A robot's eyelids turn about a horizontal axis through the centre of the eyeball. This part carries them and their servo. Twenty a year; left and right eyes need mirrored versions.

Datum for the right eye: ball centre; x right, y back, z up.
- The lids pivot on x, on headless screws with a 2.5 mm shank. Their hubs end at x = ±37.9.
- The servo, 23 x 8 mm, has its shaft along x at y = 44, z = 0, and faces -x. The front of its lugs lies against x = -27, with screw holes at y = 25 and 53.
- A bulkhead behind it has its face at y = 63, with 3.4 mm holes at x = -14 and 28.
- The ball's support lies underneath, top at z = -4, from y = 57 to 63. It has 2.5 mm dowels at x = ±10 and M2.5 threads at ±4.5, all at y = 60.
- Ball and lids must stay concentric within 0.1 mm or so.
- The other eye is 98 mm away: stay within x = ±48 mm.
- The servo stalls at 0.38 N m. Through its rod it can pull the lower lid with up to 125 N, at 36° to level, close beside the -x pivot.

A flat fork serves both eyes: turned over, it becomes its own mirror image. So every feature lies symmetrically about its mid-plane, and one milled part replaces two. I take 6061 aluminium, 8 mm thick.

The rear bar is 6 mm deep and is tapped M3 for the bulkhead's screws. Reamed holes of 2.52 mm fit the dowels, which centre the lids on the ball; the M2.5 screws only clamp.

The arms are 3 mm thick, with inner faces at ±38.1 mm, 0.2 mm outside the lid hubs. Over 57 mm such an arm resists side load with 3 x 69,000 x 18 / 57³ = 20 N/mm. If the lower lid jams wide open, 74 N of the rod's 125 N bend the arm: 74 x 57 / 32 = 132 MPa, about half of what 6061-T6 bears.

Two fingers reach in from one arm to x = -27 for the servo's lugs, with M2 threads. Two 3.5 mm holes in the opposite arm let a screwdriver reach these screws. The outside is at ±41.1 mm.

The model, in build123d:

```python
"""Lid yoke. The right eye's; turned over, the left eye's. The lids pivot on its arms, their servo sits on its two fingers."""

from build123d import *

CLEAR = {2: 2.4, 2.5: 2.9, 3: 3.4, 4: 4.5}
SLIP = 0.02
CHEEK_Y, CHEEK_T, BULKHEAD_T = 34, 6, 3
CHEEK_OUT = CHEEK_Y + CHEEK_T
BULKHEAD_Y = -CHEEK_OUT - BULKHEAD_T      # its front face
SERVO_L = 23
SERVO_MID = 5
LUG_HOLES = (-9, 19)
HORN_Z, HORN_T, HORN_HEAD = 5.5, 2, (5, 1)                       # the head of its screw: diameter, height
HORN_TOP = HORN_Z + HORN_T
EYE_Y = -106
LID_PIVOT = (2.5, 8, 3)
EYE_BACK = BULKHEAD_Y - EYE_Y
YOKE_X, YOKE_T, YOKE_BAR = 38.1, 8, 6
YOKE_SCREWS, POST_SCREWS = (-14, 28), (-4.5, 4.5)
POST_PINS, POST_PIN_D = (-10, 10), 2.5                           # two dowels centre the ball in its lids
LEVER_X = 35.5
LID_SERVO_Y = 44
X, Y, Z = Vector(1, 0, 0), Vector(0, 1, 0), Vector(0, 0, 1)
UP = (Align.CENTER, Align.CENTER, Align.MIN)


def spot(at, z=Z, x=None):
    """A place whose z points that way."""
    return Plane(at, x or (Y if abs(z.X) > 0.9 else X), z).location


def rod(points, d, length, way=Z, mode=Mode.ADD):
    """A cylinder from each point, along way."""
    with Locations(*[spot(p, way) for p in points]):
        Cylinder(d / 2, length, align=UP, mode=mode)


def drill(points, d, depth, way=-Z):
    rod(points, d, depth, way, Mode.SUBTRACT)


LID_SERVO_X = HORN_TOP + HORN_HEAD[1] - LEVER_X

out, bar = YOKE_X + 3, EYE_BACK - YOKE_BAR
screws = [LID_SERVO_Y - x for x in LUG_HOLES]
front, rear = LID_SERVO_Y - SERVO_MID - SERVO_L / 2 - 0.2, LID_SERVO_Y - SERVO_MID + SERVO_L / 2 + 0.2
with BuildPart() as yoke:
    with BuildSketch(Plane.XY.offset(-YOKE_T / 2)) as outline:
        Polygon((out, -4), (out, EYE_BACK), (-out, EYE_BACK), (-out, -4), (-YOKE_X, -4), (-YOKE_X, front - 5), (LID_SERVO_X, front - 5), (LID_SERVO_X, front),
                (-YOKE_X, front), (-YOKE_X, rear), (LID_SERVO_X, rear), (LID_SERVO_X, bar), (YOKE_X, bar), (YOKE_X, -4), align=None)
        fillet([v for v in outline.vertices() if 0 < v.Y < EYE_BACK - 1 and (abs(abs(v.X) - YOKE_X) < 0.01 or abs(v.Y - bar) < 0.01)], 1.6)
    extrude(amount=YOKE_T)
    for side in (-1, 1):
        drill([(side * out, 0, 0)], LID_PIVOT[0], 3, X * -side)
    drill([(LID_SERVO_X, y, 0) for y in screws], 2, out + LID_SERVO_X, -X)
    drill([(out, y, 0) for y in screws], 3.5, 3, -X)            # the driver's way to them
    drill([(x, EYE_BACK, 0) for x in YOKE_SCREWS], 3, YOKE_BAR, -Y)
    drill([(x, EYE_BACK - YOKE_BAR / 2, YOKE_T / 2) for x in POST_SCREWS], CLEAR[2.5], YOKE_T)
    drill([(x, EYE_BACK - YOKE_BAR / 2, YOKE_T / 2) for x in POST_PINS], POST_PIN_D + SLIP, YOKE_T)

result = yoke.part
```
